Under each cuvette holder of a spectrophotometer stands a support that sets the cuvette's height in the light beam. Positions are x/y in mm from the middle of the cuvette's pocket.
- It stands on a flat plate. The beam runs 40 mm above that plate, and must pass 15 mm above the cuvette's foot.
- The holder on top covers x -10 to 14 and y -10 to 10. Its pocket, 12.7 mm square with a 14.5 mm round bore through it, is open at the bottom, so the support has to close it and carry the cuvette.
- Two M3 screws run from the plate up into the holder, at 10/-6 and 10/6.
- A finger presses the cuvette down with up to 3 N.
- The assembly is taken out and washed with water and 70% ethanol.
- Two in each instrument, 2,000 a year.

Height is the one dimension that matters here: 40 - 15 = 25 mm from plate to cuvette. The pedestal is sawn across aluminium bar 25 mm high, so that two drawn faces become its top and bottom. They are flat and to size as delivered, and the saw touches only the sides, where accuracy doesn't count. No milling is needed.

Its outline of 24 x 20 mm is the holder's own, so the two form one smooth column without a ledge to catch liquid. The top is plain and serves as the pocket's floor.

The two screws pass through 3.4 mm holes, drilled in a jig, and clamp plate, pedestal and holder together, so the pedestal needs no thread. The holes stand 2 mm clear of the pocket's corners, which keeps the floor under the cuvette unbroken, and leave 2.3 mm of metal to the outside. Black anodising stands up to the washing and keeps reflections down.

The model, in build123d:

```python
"""Holder pedestal."""

from build123d import *

UP = (Align.CENTER, Align.CENTER, Align.MIN)
CUT = Mode.SUBTRACT
THIN = 1
CLEAR = {2: 2.4, 3: 3.4, 4: 4.5}
RIM_Z = 50
CHASSIS_T = 3
DECK = RIM_Z + CHASSIS_T
BEAM_Z = 99
PLATE_T = 5
PLATE_Z = DECK + THIN
CUVETTE_Z = BEAM_Z - 15
HOLDER_LEFT = -10
HOLDER_RIGHT = 14
HOLDER_W = 20
PEDESTAL_H = CUVETTE_Z - PLATE_Z - PLATE_T
HOLDER_SCREWS = [(10, -6), (10, 6)]


def block(x0, x1, y0, y1, z0, z1, mode=Mode.ADD):
    with Locations(((x0 + x1) / 2, (y0 + y1) / 2, z0)):
        Box(x1 - x0, y1 - y0, z1 - z0, align=UP, mode=mode)


def rod(d, z0, z1, at=((0, 0),), mode=Mode.ADD):
    with Locations(*at), Locations((0, 0, z0)):
        Cylinder(d / 2, z1 - z0, align=UP, mode=mode)


def bore(d, z0, z1, at=((0, 0),)):
    rod(d, z0, z1, at, CUT)


with BuildPart() as pedestal:
    block(HOLDER_LEFT, HOLDER_RIGHT, -HOLDER_W / 2, HOLDER_W / 2, -PEDESTAL_H, 0)
    bore(CLEAR[3], -PEDESTAL_H, 0, HOLDER_SCREWS)

result = pedestal.part
```
